Design the strip that keeps headless screws, 5 mm in diameter and 25 mm long, in the groove of a vibrating track.

- **Datum:** x from the track's delivery end, y from the groove's centre line, z from the track's top.
- **Track:** 301 mm long, with its rear face at y = 16. The groove is 5.4 mm wide and 5.5 mm deep; over the last 6 mm at the far end it widens to 7 mm.
- **Threads in the track:** M3 at x = 24, 90, 156, 222 and 288, all at y = 9. The one at x = 90 also holds an air jet's plate, which lies on the strip.
- **Jet tube:** it dips toward the groove at x = 12 to 17 and fills y = −2 to 1.
- **Delivery:** each screw is swung upright just beyond x = 0; its end sweeps to x = −0.9.
- **Behind the track:** a sensor stands against the rear face and rises above the track's top.
- **Motion:** 0.3 mm each way at 100 Hz, rising at 20°.
- The cover over the groove must be adjustable.
- Dry workshop; 120 a year.

The track's upward acceleration is 0.3 mm × sin 20° × 628² = 40 m/s², four times gravity, so the screws hop and need a roof.

- **Cover:** the front edge lies at y = 1.5. That leaves 4.2 mm of groove open, too narrow for a 5 mm screw, and keeps 0.5 mm from the jet tube. In the widened far end the opening grows to 5 mm, but that stretch of 6 mm is too short for a 25 mm screw to leave by. A full cover would shut the jet out.
- **Headroom:** a lying screw can rise only about 1 mm before it meets the strip's edge, so none can climb onto the next.
- **Length:** 297 mm, from x = 4 to the track's far end. The near end stays 4.9 mm from the screw that swings up.
- **Width:** 14.5 mm, flush with the track's rear face, so the strip passes in front of the sensor.
- **Setting:** five crosswise slots, 3.4 × 7.4 mm, let the edge be set further over the groove before the M3 screws are tightened. They reach 2 mm, but at 0.5 mm the edge touches the jet tube, so it is set by no more than 0.3 mm. Three lengthwise slots, 10 × 3 mm, lie between them.
- **Making:** laser-cut from 2 mm stainless 304, brushed and passivated. It has no coating for the screws to rub off.

The part in build123d (millimetres):

```python
"""Screw track strip. The track's delivery end lies at x = 161, its top at z = 377; y = 0 is the groove's centre line."""

import math
from build123d import *

HOME = Location()
CUT = Mode.SUBTRACT
SIDES = {"left": -1, "right": 1}


def about(middle, size):
    return middle - size / 2, middle + size / 2


def mid(span):
    return sum(span) / 2


def row(middle, pitch, count):
    return [middle + pitch * (k - (count - 1) / 2) for k in range(count)]


def sided(side, values):
    return sorted(SIDES[side] * v for v in values)


CLEARANCE = {3: 3.4, 4: 4.5, 5: 5.5, 6: 6.6, 8: 9, 10: 11}
TRACK_X, TRACK_Y, TRACK_Z, STRIP_T, STRIP_EDGE = {"left": (171, 494), "right": (161, 462)}, (-9, 16), (365, 377), 2, 1.5
NOSE_Y = (TRACK_Y[0], 7)
STRIP_START = {"left": 155, "right": 165}  # right: clear of the tail of a screw that swings up
STRIP_SCREWS = {"left": row(-340, 72, 5), "right": row(317, 66, 5)}
TRACK_SCREW_Y = 9
STRIP_SLOTS, STRIP_SLOT = row(352, 50, 3), (7, 3)


def block(xs, ys, zs, mode=Mode.ADD):
    with Locations((mid(xs), mid(ys), mid(zs))):
        Box(*(abs(b - a) for a, b in (xs, ys, zs)), mode=mode)


def slot(a, b, width):
    with BuildSketch() as sketch:
        with Locations((mid((a[0], b[0])), mid((a[1], b[1])))):
            SlotCenterToCenter(math.dist(a, b), width, rotation=math.degrees(math.atan2(b[1] - a[1], b[0] - a[0])))
    return sketch.sketch


def pad(sketch, axis, span, mode=Mode.ADD, at=HOME):
    """Extrudes a sketch over a span of the axis. Its u, v are y, z along "x"; x, z along "y"; x, y along "z"."""
    plane = {"x": Plane.YZ.offset(min(span)), "y": Plane.XZ.offset(-max(span)), "z": Plane.XY.offset(min(span))}[axis]
    place = at * plane.location
    extrude(place * sketch, amount=abs(span[1] - span[0]), dir=Plane(place).z_dir, mode=mode)


side = "right"

zs, (length, width) = (TRACK_Z[1], TRACK_Z[1] + STRIP_T), STRIP_SLOT
with BuildPart() as part:
    block(sided(side, (STRIP_START[side], TRACK_X[side][1])), (STRIP_EDGE, TRACK_Y[1]), zs)
    block(sided(side, (0, TRACK_X[side][0])), (NOSE_Y[1], TRACK_Y[1]), zs, CUT)
    for x in STRIP_SCREWS[side]:
        pad(slot(*((x, y) for y in about(TRACK_SCREW_Y, 4)), CLEARANCE[3]), "z", zs, CUT)
    for middle in sided(side, STRIP_SLOTS):
        pad(slot(*((x, TRACK_SCREW_Y) for x in about(middle, length)), width), "z", zs, CUT)

result = part.part
```
